In a ball slide for a server chassis, the inner member can be pulled right out. This part spaces the two ball rows that it runs on, and must keep the balls in place when it has gone. Heights are from the floor of the surrounding middle member, lengths from that member's front.
- Balls 4.5 mm, 12.88 off centre, 4.5 high, resting outward in the middle member's raceways.
- The inner member's sides reach 11.21 off centre and hang down to 2.1 above the floor; the chassis wall is 8.35 high.
- The inner member travels 334 mm and the cage half of that. Fully out, the inner member covers only the first 262 mm, and a guide fills the first 18.
- The load then is 147 N, 97 mm ahead of the front. A stop behind the cage will be placed to suit.
- 40,000 needed a year.

One U-shaped piece can hold both rows, with its floor under the inner member and its sides between the two members. I fold it from 0.5 mm galvanised strip in a progressive die. The sides stand from 11.53 to 12.03 mm off centre, 0.3 clear of the inner member.

The pockets are round, 4.25 mm, and smaller than the ball. The side lies 0.85 mm inside the ball's centre, where the ball is only 4.17 across, so each ball sits in its hole but can't pass through. With the inner member gone, the balls stay trapped against the outer raceways.

Fully out, there are 244 mm between the guide and the end of the inner member. I make the cage 250 long with 20 balls a side at 12.5 mm. It then starts 4 mm behind the guide and 19 balls a side still carry, the worst about 52 N.

The sides are 7.4 high, which leaves 1.1 mm of metal above the pockets and 0.6 to the chassis.

CAD program (FreeCAD, mm):

```python
"""Ball cage.

x runs back from the cage's front end and z up from its underside, which lies 0.35 above the middle member's floor.
INNER_ROW_Z and CAGE_Z are heights from the back of the whole slide, 4.35 below that floor.
"""

import FreeCAD as App
import Part
from FreeCAD import Vector
from math import cos, radians, sin

HEIGHT = 42.5
DEEP = 12.7
T, R = 1.2, 0.6  # strip of the slide's members, not of the cage, and its tightest inside radius
BALL = 4.5
RACE = 2.3
FLANK = 30
flank = radians(FLANK)
TIGHT = R + T / 2
ROUND = RACE + T / 2
ROOT_Z = TIGHT + (TIGHT + ROUND) * sin(flank)
SEAT = RACE - BALL / 2  # the balls touch the bare raceways, and the zinc preloads them; they are graded to suit each lot
OUTER_ROW_Y = HEIGHT / 2 - T - RACE + SEAT
INNER_ROW_Y = OUTER_ROW_Y + 2 * SEAT - 2 * ROUND * cos(flank)
INNER_ROW_Z = DEEP - T / 2 - ROOT_Z
INNER_BALLS, INNER_PITCH = 20, 12.5
CAGE_L = INNER_BALLS * INNER_PITCH
CAGE_T = 0.5
CAGE_Z = 4.7
CAGE_H = 7.4
CAGE_POCKET, CAGE_SEAT = 4.25, 0.85
CAGE_W = 2 * (INNER_ROW_Y - CAGE_SEAT)


def rounded_bar(width, z, radius):
    """Bar along x with its two long bottom edges rounded."""
    bar = Part.makeBox(CAGE_L, width, CAGE_H, Vector(0, -width / 2, z))
    edges = [
        e for e in bar.Edges
        if e.BoundBox.XLength > CAGE_L / 2 and e.BoundBox.ZMax < z + CAGE_H / 2
    ]
    return bar.makeFillet(radius, edges)


channel = rounded_bar(CAGE_W - 2 * CAGE_T, CAGE_T, CAGE_T)

pockets = [
    Part.makeCylinder(
        CAGE_POCKET / 2,
        2 * INNER_ROW_Y,
        Vector((i + 0.5) * INNER_PITCH, -INNER_ROW_Y, INNER_ROW_Z - CAGE_Z),
        Vector(0, 1, 0),
    )
    for i in range(INNER_BALLS)
]

cage = rounded_bar(CAGE_W, 0, 2 * CAGE_T).cut(channel).cut(pockets)

result = cage
Part.show(result)
```
